Eleven joints in the linkage of a circuit breaker use the same hinge pin, which makes 4400 a year. Each joint is a fork 40 mm across with a 16.4 mm slot, in which a lever or link 15 or 16 mm thick swings by up to 74°; all eyes are reamed to 16 mm, and on the narrowest forks the flat round the eye is only 22.7 mm wide. The most heavily loaded pin holds a spring link, 15 mm thick, with 14.3 kN for as long as the breaker is closed, over 2000 operations; some pins work in dry SF6 and others in a vented steel beam or cabinet outdoors at −30 to +40 °C, and all must come out again for service.

One pin for all joints has to suit the worst of them, 14.3 kN. Bending governs: half the load acts 10.35 mm from the middle of each cheek, so 7150 N × 10.35 mm / 399 mm³ = 185 MPa. Shear is only 14 300 N / (2 × 200 mm²) = 36 MPa. Quenched and tempered 42CrMo4 bears that with a good reserve.

The shank is 15.96 mm, which leaves 0.04 mm in the reamed eyes: enough to turn and to push in by hand, with little lost motion over a chain of joints.

A turned head, 22 mm across and 4 mm high, stops one side and still fits the narrowest flat. On the other side a groove with a 12 mm floor takes a standard retaining ring. It begins 0.2 mm outside the fork, so it doesn't weaken the loaded length, and the ring comes off for service.

Nickel plating protects the pins in the damp beam, and the same finish serves those in the gas.

The part in CadQuery (millimetres):

```python
"""Link pin."""

import cadquery as cq

PIN_D = 16
FORK_T = 40
CLIP_SEAT = 12
PLAY = 0.04


def section(*corners):
    """Half the section of a round piece, as (radius, z)."""
    return cq.Workplane("XZ").polyline(corners).close()


def groove(radius, floor, start, end):
    """The outline of a square groove, from a face of that radius to the diameter of its floor."""
    return [(radius, start), (floor / 2, start), (floor / 2, end), (radius, end)]


def clipped_end(z):
    """The end of a 16 mm pin beyond z, with the groove for its clip."""
    r = (PIN_D - PLAY) / 2
    return *groove(r, CLIP_SEAT, z + 0.2, z + 1.55), (r, z + 4), (r - 1, z + 5), (0, z + 5)


result = section(
    (0, -FORK_T / 2 - 4),
    (10, -FORK_T / 2 - 4),
    (11, -FORK_T / 2 - 3),
    (11, -FORK_T / 2),
    ((PIN_D - PLAY) / 2, -FORK_T / 2),
    *clipped_end(FORK_T / 2),
).revolve(360, (0, 0, 0), (0, 1, 0))
```
